- Hangs a lift motor and its speed controller from a beam that juts out of an aircraft's wing, and draws off the controller's heat.
- Datum: the motor's axis.
- Motor below the plate: four M4 threads on a 40 mm circle.
- Beam above the plate: aluminium, 10 mm wide. It starts 49 mm from the axis and runs past 120 mm; it can be tapped along its middle.
- Controller, also below: 30 mm long and 66 wide, centred 100 mm from the axis, with a flat metal base, 46 mm long and 44 wide, that has four M3 holes on 38 × 36 mm.
- A pod surrounds it all, about 110 mm wide inside at the motor.
- Thrust up to 206 N, upward; torque up to 8.5 N m.
- Yearly: 160.

Thrust bends the plate most where the beam begins: 206 N × 49 mm = 10.1 N m. At 48 mm wide and 4 mm thick the section modulus is 128 mm³, so the stress is 79 MPa. That leaves 7075 ample reserve against fatigue, and the same aluminium spreads the controller's heat.

Everything mounts on one plane, so a flat laser-cut blank is enough. It reaches 123 mm from the axis and ends in a round of 52 mm at the motor.

Three M4 screws at 60, 85 and 110 mm hold it to the beam. Two of them lie under the controller, so all are countersunk from below and its base sits flat. The controller's four holes are tapped in the plate, as no nut could be reached above. Tapping and countersinking follow in a jig, then anodising.

The part in CadQuery (millimetres):

```python
"""Motor plate. Carries the motor and, as its heat sink, the speed controller. It reaches from the motor toward -x"""

import cadquery as cq

PLATE_T, PLATE_W, PLATE_L = 4, 48, 123
PLATE_SCREWS = (60, 85, 110)
ESC_AT = 100
ESC_SCREWS = (38, 36)
MOTOR_PCD = 40

plate = (
    cq.Workplane("XY")
    .center(-PLATE_L / 2, 0)
    .rect(PLATE_L, PLATE_W)
    .extrude(PLATE_T)
    .edges("|Z and <X")
    .fillet(4)
    .union(cq.Workplane("XY").circle(PLATE_W / 2 + 2).extrude(PLATE_T))
)
plate = plate.faces(">Z").workplane(origin=(0, 0, 0)).hole(18)
plate = (
    plate.faces(">Z")
    .workplane(origin=(0, 0, 0))
    .polarArray(MOTOR_PCD / 2, 45, 360, 4)
    .hole(4.5)
)
plate = (
    plate.faces(">Z")
    .workplane(origin=(-ESC_AT, 0, 0))
    .rarray(*ESC_SCREWS, 2, 2)
    .hole(3)
)
plate = (
    plate.faces("<Z")
    .workplane(origin=(0, 0, 0))
    .pushPoints([(-along, 0) for along in PLATE_SCREWS])
    .cskHole(4.5, 9, 90)
)

result = plate
```
